- Right front quarter of a delivery robot's painted skin, heights 477 to 822, with a band that crosses the window and houses a folded arm.
- Millimetres from the robot's centre and the floor, x to the right seen from the front.
- Skin: sides 262 to 266 out, front 233 to 239.
- Window: flush pane, 4 thick on 2 of foam tape; foot at height 532, side edge x = 192 to 198. The band lies between heights 646 and 767 and ends free at x = -94.
- Folded arm, flush, 11.5 thick: upright limb x = 214 to 236, cross limb heights 734 to 758, finger x = 0 to 17 down to 691, its tip 13 wide.
- Bonded neighbours: rear half at y = 0, upper shell at 822. Front panel ends at x = 158.
- Frame: M4 screw along x at (185, -50), height 575.
- Leaned on by hand. 25 a year.

Skin, window seat and arm recess meet in this piece, and splitting them would put joints across the most visible face. It is sintered in PA12 in one piece, then filled and painted.

The wall is 3.5 mm with edges turned in to 16. Round the arm the print is solid to that depth. The groove is cut 13 mm deep, 1.5 more than the arm, with 2 mm of air all round (1.5 beside the finger's tip), which leaves a 3 mm floor.

The window seat is 6 mm deep for pane and tape, with an 8 mm ledge and a 1.5 mm gap for sealant. Until the pane is in, the band hangs from one end, almost 300 mm long. Its outer 200 mm therefore has edge ribs 28 mm deep.

Two holes take the rear half's pegs and one peg on top finds the upper shell, so the bonded faces line up. A webbed boss reaches in to the frame at x = 185 and holds an insert for the screw.

The model, in CadQuery:

```python
"""Tongue side. The front half of the right side, with the lower tongue.

Drawn from the robot's centre and the floor. The result is then turned about z, 78 degrees clockwise seen from above, as it lies in the printer.
"""

import math
import cadquery as cq

UP = (0, 0, 1)
RIGHT = (1, 0, 0)
FORE = (0, -1, 0)
FAR = 400
TOWER_ROWS = [
    (450, 266, 234, 460, 885, 885),
    (550, 265, 234, 450, 880, 880),
    (650, 263, 233, 460, 890, 830),
    (750, 262, 235, 480, 950, 805),
    (850, 262, 241, 515, 1150, 780),
    (950, 262, 248, 570, 1400, 755),
    (1050, 262, 255, 660, 1650, 730),
    (1150, 262, 263, 830, 1900, 710),
    (1250, 262, 271, 1080, 2200, 690),
]
REAR_DEPTH, REAR_R = 234, 450
CORNER_FULLNESS = 30
STATIONS = (0, 8, 15, 20, 24, 28, 32, 36, 40, 44, 48, 52, 56, 60, 65, 71, 80)
WALL = 3.5
RIB = 16
SEAM = 1
MAIN_SEAM = 477
BOND_SEAM = 822
END_SEAM = 158
PEG_D = 5
PEG_H = 5
PEG_INSET = 10
PEG_ANGLE = 12
SIDE_PEG_Z = (600, 760)
WINDOW_Z, WINDOW_HALF, WINDOW_R = (532, 1088), (192, 204), 32
LOWER_TONGUE, UPPER_TONGUE, TONGUE_END, TONGUE_DEPTH = (646, 767), (855, 975), 94, 28
PANE_T = 4
PANE_GAP = 1.5
LEDGE = 8
TAPE_T = 2
POST = 30
UPPER_POST_X = 200
SIDE_BOSS_Y = 50
SIDE_BOSS_Z = 575
BOSS_D = 16
LINER_X = UPPER_POST_X - POST / 2
ARM_X, ARM_Z, FINGER_X, FINGER_Z, ARM_T, ARM_GAP, ARM_FLOOR_GAP, ARM_RADII = (214, 236), (734, 758), (0, 17), 702, 11.5, 2, 1.5, (26, 48, 26)
TIP_D, TIP_H = 13, 11
SHOULDER = (-203, 1103)
NESTING = -78


def polar(r, angle):
    return r * math.cos(math.radians(angle)), r * math.sin(math.radians(angle))


def block(x, y, z):
    return cq.Workplane("XY", origin=(min(x), min(y), min(z))).box(abs(x[1] - x[0]), abs(y[1] - y[0]), abs(z[1] - z[0]), centered=False)


def rod(d, start, way, length):
    return cq.Workplane(obj=cq.Solid.makeCylinder(d / 2, length, cq.Vector(start), cq.Vector(way)))


def reach(c, s, x, y, r):
    """How far the ray (c, s) from the robot's axis runs to the far side of a circle."""
    along = c * x + s * y
    square = r * r - x * x - y * y + along * along
    return along + math.sqrt(square) if square > 0 else 0


def girth(angle, width, depth, end_r, side_r):
    """Radius of a section: bowed ends and sides that meet in full corners."""
    c, s = abs(math.cos(math.radians(angle))), abs(math.sin(math.radians(angle)))
    return (reach(c, s, 0, depth - end_r, end_r) ** -CORNER_FULLNESS + reach(c, s, width - side_r, 0, side_r) ** -CORNER_FULLNESS) ** (-1 / CORNER_FULLNESS)


def on_skin(angle, z, inset=0.0):
    """The point of the skin in that direction, moved inward square to the section."""
    rows = TOWER_ROWS
    k = min(int((z - rows[0][0]) // (rows[1][0] - rows[0][0])), len(rows) - 2)
    share = (z - rows[k][0]) / (rows[1][0] - rows[0][0])
    row = [a + (b - a) * share for a, b in zip(rows[k], rows[k + 1])][1:]
    row = (row[0], REAR_DEPTH, REAR_R, row[4]) if math.sin(math.radians(angle)) > 0 else row[:4]
    before, here, after = (cq.Vector(*polar(girth(angle + step, *row), angle + step), z) for step in (-1, 0, 1))
    return here + cq.Vector(UP).cross(after - before).normalized() * inset


HALF_TURN = (*STATIONS, 90, *(180 - a for a in STATIONS[::-1]))


def tower(inset=0.0):
    sections = []
    for z, *_ in TOWER_ROWS:
        halves = []
        for start, way in ((0, 1), (180, -1)):
            points = [on_skin(start + a, z, inset) for a in HALF_TURN]
            speed = math.radians(abs(points[0].x))
            tangents = [cq.Vector(0, way * speed, 0), cq.Vector(0, -way * speed, 0)]
            halves.append(cq.Edge.makeSpline(points, tangents, parameters=list(HALF_TURN), scale=False))
        sections.append(cq.Wire.assembleEdges(halves))
    return cq.Workplane(obj=cq.Solid.makeLoft(sections))


def through_front(sketch, y=(-FAR, -100)):
    """A sketch in x and z, drawn through the robot between two values of y."""
    return cq.Workplane("XZ", origin=(0, y[1], 0)).placeSketch(sketch).extrude(y[1] - y[0])


def window_outline(grow):
    half = lambda z: WINDOW_HALF[0] + (WINDOW_HALF[1] - WINDOW_HALF[0]) * (z - WINDOW_Z[0]) / (WINDOW_Z[1] - WINDOW_Z[0])
    side = lambda s, foot, tongue, head: [(s * half(foot), foot), (s * half(tongue[0]), tongue[0]), (-s * TONGUE_END, tongue[0]), (-s * TONGUE_END, tongue[1]), (s * half(tongue[1]), tongue[1]), (s * half(head), head)]
    points = side(1, WINDOW_Z[0], LOWER_TONGUE, WINDOW_Z[1]) + side(-1, WINDOW_Z[1], UPPER_TONGUE[::-1], WINDOW_Z[0])
    outline = cq.Wire.makePolygon([cq.Vector(x, z, 0) for x, z in points], close=True)
    outline = outline.fillet2D(WINDOW_R, outline.Vertices())
    return cq.Sketch().face(outline.offset2D(grow, "arc")[0])


def arm_outline(grow):
    top = SHOULDER[1] - grow + 10 * (grow > ARM_GAP)
    bends = [(ARM_X[0] - grow, ARM_Z[1] + grow), (ARM_X[1] + grow, ARM_Z[0] - grow), (FINGER_X[1] + grow, ARM_Z[0] - grow)]
    points = [(ARM_X[0] - grow, top), bends[0], (FINGER_X[0] - grow, ARM_Z[1] + grow), (FINGER_X[0] - grow, FINGER_Z - grow), (FINGER_X[1] + grow, FINGER_Z - grow), bends[2], bends[1], (ARM_X[1] + grow, top)]
    outline = cq.Sketch().polygon(points + points[:1])
    for at, radius, way in zip(bends, ARM_RADII, (-1, 1, -1)):
        outline = outline.vertices(cq.selectors.NearestToPointSelector((*at, 0))).fillet(radius + way * grow).reset()
    return (
        outline.push([(sum(FINGER_X) / 2, FINGER_Z - TIP_H / 2)])
        .slot(TIP_H / 2, TIP_D + 2 * grow - 1, 90)
        .reset()
        .clean()
    )


def peg(at, way, hole=False):
    """A peg that locates the panel that is bonded on there, or its hole."""
    return rod(PEG_D + 0.6 * hole, at - cq.Vector(way) * 2, way, PEG_H + 2 + hole)


MID_Z = (MAIN_SEAM + SEAM / 2, BOND_SEAM)


def region(g):
    """The side from the front seam to the middle, with the tongue, drawn in by g."""
    side = block((END_SEAM + SEAM / 2 + g, FAR), (-FAR, -g), (MID_Z[0] + g, MID_Z[1] - g))
    tongue = block((-TONGUE_END - 12 + g, END_SEAM + 10), (-FAR, -100), (LOWER_TONGUE[0] - 12 + g, LOWER_TONGUE[1] + 12 - g))
    return side.union(tongue)


window_frame = through_front(window_outline(PANE_GAP + WALL))
arm_channel = through_front(arm_outline(ARM_GAP + 6), (-FAR, -125))

# A wall with a rib all round and along the window and the arm
room = region(WALL).cut(window_frame).cut(arm_channel).intersect(tower(WALL))
shell = region(0).intersect(tower()).cut(tower(RIB)).cut(room)

# Webbed boss that reaches from the wall to the liner
x, y, z = boss_end = (LINER_X, -SIDE_BOSS_Y, SIDE_BOSS_Z)
boss = rod(BOSS_D, boss_end, RIGHT, 90).union(block((x + 25, x + 90), (y - WALL / 2, y + WALL / 2), (z - 20, z + 20)))
shell = shell.union(boss.intersect(tower(WALL / 2)))

# Deeper rim round the tongue
deep_rim = (
    window_frame.intersect(block((-TONGUE_END - 12, TONGUE_END), (-FAR, -100), (LOWER_TONGUE[0] - 12, LOWER_TONGUE[1] + 12)))
    .cut(tower(TONGUE_DEPTH))
    .intersect(tower(RIB - 2))
)
shell = shell.union(deep_rim)

# The window's opening and the rebate that the pane is bonded in
rebate = through_front(window_outline(PANE_GAP)).cut(tower(PANE_T + TAPE_T))
shell = shell.cut(through_front(window_outline(-LEDGE))).cut(rebate)

arm_groove = through_front(arm_outline(ARM_GAP)).cut(tower(ARM_T + ARM_FLOOR_GAP))
shell = shell.cut(arm_groove)

shell = shell.union(peg(on_skin(-PEG_ANGLE, BOND_SEAM, PEG_INSET), UP))
shell = shell.cut(rod(5, boss_end, RIGHT, 10))
for peg_z in SIDE_PEG_Z:
    shell = shell.cut(peg(on_skin(0, peg_z, PEG_INSET), FORE, hole=True))

result = shell.rotate((0, 0, 0), (0, 0, 1), NESTING)
```
